This is the hollow lower part of a drone's left aileron, which a flat 1 mm plate, 643 mm long, closes from above. All sizes are from the hinge line, which lies in the plate's top face. That face falls 14.6 mm over the 80 mm to the trailing edge. The lower surface continues the wing's, from 19.5 mm below the hinge to 16.4 mm below it at the trailing edge. The wing's lower skin ends 1 mm ahead of the hinge. The aileron swings 20° both ways on a strip of aramid cloth, which is glued under the plate as far as 8 mm behind the hinge line and flexes 1.1 mm below the top face. A horn is held underneath by two 2.2 mm screws, 20 and 31 mm behind the hinge and 124 mm from the inboard end, and passes on up to 1.7 N m. The screws bite in a 12 mm wide ASA block, glued in between tray and plate. The aircraft climbs to 3,500 m. 400 a year.

The swing and the cloth set the front wall. With the aileron 20° down, its lower front corner moves 7 mm forward. I put the wall 9 mm behind the hinge, which keeps it behind the cloth. A sharp corner would still clear the wing's skin by just over 3 mm, and the corner's radius makes that 4 mm.

The tray is formed from ASA sheet with 0.9 mm walls. Seen from the open side, the front wall leans by about 9° and the ends by about 5°, so it leaves its tool easily. The front lower corner has a 2.5 mm radius.

Glued shut, the aileron would trap air, and at 3,500 m the air outside is 35 kPa thinner. A 2 mm hole in the middle of the front wall, hidden in the hinge gap, lets it breathe. Two 2.4 mm holes take the horn's screws.

CAD program (build123d, mm):

```python
"""Aileron tray left.

x = 0 on the hinge line, y = 0 at mid-length, z = 0 in the plate's top face.
x runs aft along that face, which falls by 10.3° from the level that the brief's sizes follow; y runs inboard, z up.
"""

import math
from bisect import bisect
from functools import cache
from build123d import *

SKIN = 0.9
BOND, SEAM = 0.15, 0.09  # glue line, and half of it where two formed edges meet
WING_Z, CHORD, HINGE_X, EDGE = 180, 300, 220, 0.9  # chord plane, chord, aileron hinge, half the trailing edge
JOINT_Y = 650
TIP_Y = 1308
WING_NOSE = [(650, 0), (720, 2), (800, 8), (1000, 37), (1150, 69), (1308, 106)]  # y, leading edge
ROOT_CREST, TIP_CREST = (92, 32, 10), (164, 21, 7)  # spar line: x, height above and depth below the chord plane
HINGE_UP, HINGE_DOWN = 15.5, 4  # wing surfaces at the hinge line
TAIL_Z, TAIL_ANGLE = 155, 40  # the panels' planes meet at this height and rise at this angle
TAIL_ROOT, FIN_TIP, TAIL_HINGE, TAIL_END = 45, 503, 1029, 1110  # along the panel; x of hinge and trailing edge
FIN_ROOT_CREST, FIN_TIP_CREST = (857, 935, 11), (926, 982, 8.5)  # leading edge, spar line, half thickness
TAIL_AT_HINGE = 7.5
HORN_ROWS = [(503, 926, 1110, 1), (520, 938, 1108, 0.94), (538, 964, 1101, 0.76), (552, 1002, 1089, 0.5), (560, 1042, 1070, 0.24)]  # length along the panel, leading edge, trailing edge, thickness


def smooth(rows, x):
    """The row at x, on curves through the rows that never overshoot them."""
    k = min(max(bisect([r[0] for r in rows], x) - 1, 0), len(rows) - 2)
    rate = lambda i, j: (rows[i + 1][j] - rows[i][j]) / (rows[i + 1][0] - rows[i][0])

    def slope(i, j):
        p, q = rate(max(i - 1, 0), j), rate(min(i, len(rows) - 2), j)
        return 2 * p * q / (p + q) if p * q > 0 else 0

    return [hermite(x, rows[k][0], rows[k][j], slope(k, j), rows[k + 1][0], rows[k + 1][j], slope(k + 1, j)) for j in range(1, len(rows[0]))]


def hermite(x, x0, a, p, x1, b, q):
    h, t = x1 - x0, (x - x0) / (x1 - x0)
    return (1 + 2 * t) * (1 - t) ** 2 * a + t * (1 - t) ** 2 * h * p + t * t * (3 - 2 * t) * b + t * t * (t - 1) * h * q


def foil(nose, crest, high, hinge, at_hinge, tail, full=0.55, edge=EDGE):
    """One side of an aerofoil as z(x): a round nose up to the crest, a curve to the hinge, and a flat run to the trailing edge."""
    slope = (edge - at_hinge) / (tail - hinge)

    def height(x):
        if x <= crest:
            return high * max(1 - ((crest - x) / (crest - nose)) ** 2, 0) ** full
        return hermite(x, crest, high, 0, hinge, at_hinge, slope) if x < hinge else at_hinge + slope * (x - hinge)

    height.nose, height.tail = nose, tail
    return height


def spar_line(y):
    t = max(abs(y) - JOINT_Y, 0) / (TIP_Y - JOINT_Y)
    return [a + (b - a) * t for a, b in zip(ROOT_CREST, TIP_CREST)]


def wing_side(y, way):
    """The upper (way 1) or lower (way -1) surface of the wing at y, as its distance from the chord plane."""
    crest, high, deep = spar_line(y)
    nose = smooth(WING_NOSE, max(abs(y), JOINT_Y))[0]
    return foil(nose, crest, high, HINGE_X, HINGE_UP, CHORD) if way > 0 else foil(nose, crest, deep, HINGE_X, HINGE_DOWN, CHORD, 0.45)


def scaled(side, nose, tail, thick):
    """That side of an aerofoil between other edges, and thinner, but with the same trailing edge."""
    def height(x):
        along = (x - nose) / (tail - nose)
        return side(side.nose + along * (side.tail - side.nose)) * thick + EDGE * (1 - thick) * max(along, 0) ** 0.5

    height.nose, height.tail = nose, tail
    return height


def tail_side(u):
    """Either surface of a tail panel, u along it."""
    t = (min(u, FIN_TIP) - TAIL_ROOT) / (FIN_TIP - TAIL_ROOT)
    nose, crest, high = [a + (b - a) * t for a, b in zip(FIN_ROOT_CREST, FIN_TIP_CREST)]
    side = foil(nose, crest, high, TAIL_HINGE, TAIL_AT_HINGE, TAIL_END, 0.5)
    return side if u <= FIN_TIP else scaled(side, *smooth(HORN_ROWS, u))


def tail_place(side):
    """A tail panel's frame: x aft, y along the panel toward the right, z out of its upper face."""
    return Location((0, 0, TAIL_Z), (side * TAIL_ANGLE, 0, 0))


def rounded(corners):
    """A face with straight sides through corners (u, v) or (u, v, radius)."""
    with BuildSketch() as sketch:
        with BuildLine():
            Polyline(*[c[:2] for c in corners], close=True)
        make_face()
        for c in corners:
            if len(c) > 2 and c[2]:
                fillet(sketch.vertices().sort_by_distance((c[0], c[1], 0))[0], c[2])
    face = sketch.sketch.face()
    return face if face.normal_at().Z > 0 else -face


def shrunk(corners, by):
    """The same anticlockwise outline, that much smaller all round."""
    out = []
    for a, b, c in zip(corners[-1:] + corners[:-1], corners, corners[1:] + corners[:1]):
        m, n = (Vector(p[1] - q[1], q[0] - p[0]).normalized() for p, q in ((a, b), (b, c)))
        spot = Vector(b[:2]) + (m + n) * (by / (1 + m.dot(n)))
        out.append((spot.X, spot.Y, b[2] - by if len(b) > 2 and b[2] else 0))
    return out


def on_surface(side, x, y, way, deep=0.0):
    """A frame that deep under a wing or tail surface, z outward and x aft."""
    slope = (side(x + 0.5) - side(x - 0.5))
    return Location(Plane((x, y, way * side(x)), x_dir=(1, 0, way * slope), z_dir=(-slope, 0, way))) * Pos(0, 0, -deep)


SIDES = (1, -1)  # right, left
AILERON_Y = (659, 1302)
AILERON_TOP = 1
TAPE_WIDTH = 16
HINGE_SLOPE = math.degrees(math.atan2(HINGE_UP - EDGE, CHORD - HINGE_X))
AILERON_FRAME = Location((HINGE_X, 0, HINGE_UP), (0, HINGE_SLOPE, 0))  # its top face, from the hinge line
BREATHER = 2
AILERON_BREATHER_Z = -11
WING_SERVO = (145, 790)
TAIL_SERVO = (952, 245)
WING_HORN_X = 232
TAIL_HORN_X = 1034
HORN_SCREW_X = (8, 19)
HORN_SCREW_Y = -6.6
AILERON_SPAN, AILERON_CHORD = AILERON_Y[1] - AILERON_Y[0], math.hypot(CHORD - HINGE_X, HINGE_UP - EDGE)


def aileron_section(inset):
    """The aileron under its top face, in that face's frame, run on 4 above it."""
    local = lambda x, z: tuple((AILERON_FRAME.inverse() * Pos(x, 0, z)).position)[::2]
    front, rear = local(HINGE_X + 9, -HINGE_DOWN + 9 * (HINGE_DOWN - EDGE) / (CHORD - HINGE_X)), local(CHORD, -EDGE)
    section = [(*front, 2.5), (AILERON_CHORD, rear[1] - (rear[0] - AILERON_CHORD) * 0.22), (AILERON_CHORD + 0.4, 4), (TAPE_WIDTH / 2 + 1, 4)]
    return rounded(shrunk(section, inset))


def aileron_body(inset=0.0):
    with BuildPart() as body:
        extrude(Plane.XZ * aileron_section(inset), AILERON_SPAN, both=True)
        half = AILERON_SPAN / 2
        extrude(Plane.YZ * rounded(shrunk([(2 - half, -24), (half - 2, -24), (half + 0.5, 6), (-half - 0.5, 6)], inset)), 100, mode=Mode.INTERSECT)
    return body.part


@cache
def aileron_tray():
    with BuildPart() as tray:
        add(aileron_body())
        add(aileron_body(SKIN), mode=Mode.SUBTRACT)
        split(bisect_by=Plane.XY.offset(-AILERON_TOP - SEAM), keep=Keep.BOTTOM)
    return tray.part


def horn_holes(k, place, d=2.4):
    """The screws of the kth horn, in the frame of a piece at that place."""
    return [(place.inverse() * HORNS[k] * Pos(x, HORN_SCREW_Y, 0), d) for x in HORN_SCREW_X]


def aileron_holes(k):
    """The horn's screws, and the breather in the middle of the front wall."""
    wall = aileron_section(0).edges().sort_by(Axis.X)[0]
    spot = wall.intersect(Axis((0, AILERON_BREATHER_Z, 0), (1, 0, 0)))[0]
    return horn_holes(k, AILERONS[k]) + [(Location((spot.X, 0, spot.Y), (0, -90, 0)), BREATHER)]


WING = Pos(0, 0, WING_Z)
TAILS = [(tail_place(s), s) for s in SIDES]
AILERONS = [WING * Pos(0, s * sum(AILERON_Y) / 2, 0) * AILERON_FRAME for s in SIDES]
HORNS = ([WING * on_surface(wing_side(WING_SERVO[1], -1), WING_HORN_X, s * WING_SERVO[1], -1, -BOND) for s in SIDES]
         + [t * on_surface(tail_side(TAIL_SERVO[1]), TAIL_HORN_X, s * TAIL_SERVO[1], -1, -BOND) for t, s in TAILS])
body = aileron_tray()
holes = aileron_holes(1)

with BuildPart() as skin:
    add(body)
    for place, d in holes:
        with Locations(place):
            Cylinder(d / 2, 6, mode=Mode.SUBTRACT)

result = skin.part
```
